We need the leg of an indoor information kiosk. Two stand side by side, 226 mm apart, and carry the whole upper column.

Take the top of the steel base plate as zero. The leg starts 10 mm below it, in a hole that we cut to suit, and ends at +537, where a 12 mm cap joins it to the deck. A ring at the foot and the cap will be made to fit your section. The leg shows between two white covers and may be at most 70 mm across.

- Bending at the base plate: 86 N m, from any side.
- Vertical load: 900 N, when someone pushes the column from the side.
- A 20 N finger press at +1,344 should move the screen by less than 0.5 mm, both legs sharing.
- An earth wire comes down inside and must leave sideways at +52, through an 8 mm bush.

80 a year, for dry halls.

Bending and stiffness from any side call for a round tube. I take S235, 60 x 2 mm, a stock size within the 70 mm allowed. Its section modulus is 5,114 mm³, so 86 N m gives 17 MPa, and 900 N on 364 mm² adds 2.5 MPa. Beside the wire's hole the nominal stress stays under 25 MPa.

Stiffness is the closer limit. With both legs sharing, a 20 N press at +1,344 moves the screen about 0.2 mm, not counting the deck.

The length is 537 + 10 = 547 mm, sawn square. The tube is open at both ends, so the earth wire can run down inside and the cap can be centred in the bore.

One 8 mm hole goes through one wall only, 62 mm from the foot, which is +52. Both legs have it, so one piece serves left and right by being turned. Powder coating follows once ring and cap are welded on, so that the welds are covered too.

The part in FreeCAD (millimetres):

```python
"""Post. It is built up from its foot at z = 0, which lies 10 mm below the top of the base plate.

BASE_TOP, DECK_Z and POST_Z are heights above the floor; BUSH_H is measured from the foot.
"""

import FreeCAD as App
import Part
from FreeCAD import Vector

CASTOR_H = 66
BASE_T = 25
BASE_TOP = CASTOR_H + BASE_T
POST_D = 60
POST_WALL = 2
POST_SINK = 10
BUSH_D = 8
BUSH_H = 62
CAP_H = 12
DECK_Z = 640
POST_Z = BASE_TOP - POST_SINK
POST_L = DECK_Z - CAP_H - POST_Z

post = Part.makeCylinder(POST_D / 2, POST_L)
post = post.cut(Part.makeCylinder(POST_D / 2 - POST_WALL, POST_L))
post = post.cut(Part.makeCylinder(BUSH_D / 2, POST_D, Vector(0, 0, BUSH_H), Vector(1, 0, 0)))

result = post
Part.show(result)
```
